Design the live pin of a moulded UK mains plug.

- Outside the plug's face, BS 1363 rules: 6.35 x 4 mm, 17.7 mm long, with a tapered tip. The first 9 mm must be insulated, flush with the bare metal.
- A plastic carrier is moulded round the pin and forms that sleeve. It is 3.5 mm thick behind the face, with a boss up to 5.3 mm.
- Behind it, the flat tag of a bronze fuse clip, 0.46 mm thick, lies on the pin's end, 9.5 mm behind the face. Across the pin's 6.35 mm, the tag covers from 0.6 mm on one side of the middle to 5.4 mm on the other.
- The joint to the tag must be permanent and stay cool: 10 A for hours, 13 A at most.
- The pin must neither push in nor pull out.
- 30,000 a year.

The pin carries current, rubs in sockets and ends in a permanent joint, so I want a metal that conducts, wears well and can be riveted. That is 70/30 brass, sawn from bar, milled and nickel plated.

From 9 mm outside the face to 3 mm behind it, the pin is milled down by 1 mm all round. The carrier fills this neck and makes a flush sleeve. The shoulders at both ends of the neck lock the pin against push and pull. The neck is 4.35 x 2 mm, so 13 A makes 13 / 8.7 = 1.5 A/mm2. It is also the pin's weakest section in bending, and side knocks are to be tested.

At the inner end a 2.2 mm stub passes through the tag and is riveted to a 3.4 mm head. It stands 1.9 mm off the pin's middle: on the middle, its hole would break out of the tag's edge. The tip tapers over the last 1.4 mm.

The part in CadQuery (millimetres):

```python
"""Line pin. Its end is riveted over the live clip's tag"""

import cadquery as cq

PIN_TIP = 1.4
PIN_TOP = 9.5
RIVET = (2.2, 1.9, 3.4, 0.6)
SIZE, OUT, NECK, DEPTH = (6.35, 4), 17.7, (-9, 3), 1
CLIP_T = 0.46

# Blade with its tapered tip
pin = (
    cq.Workplane("XY", origin=(0, 0, PIN_TIP - OUT))
    .rect(*SIZE)
    .extrude(PIN_TOP + OUT - PIN_TIP)
    .faces("<Z")
    .workplane()
    .rect(*SIZE)
    .extrude(PIN_TIP, taper=30)
)

# Recess all round the neck
neck = (
    cq.Workplane("XY", origin=(0, 0, NECK[0]))
    .rect(20, 20)
    .rect(*(v - 2 * DEPTH for v in SIZE))
    .extrude(NECK[1] - NECK[0])
)

# Rivet shank through the clip's tag, and its head
d, x, head, high = RIVET
rivet = (
    cq.Workplane("XY", origin=(x, 0, PIN_TOP))
    .circle(d / 2)
    .extrude(CLIP_T)
    .union(
        cq.Workplane("XY", origin=(x, 0, PIN_TOP + CLIP_T))
        .circle(head / 2)
        .extrude(high)
    )
)

result = pin.cut(neck).union(rivet)
```
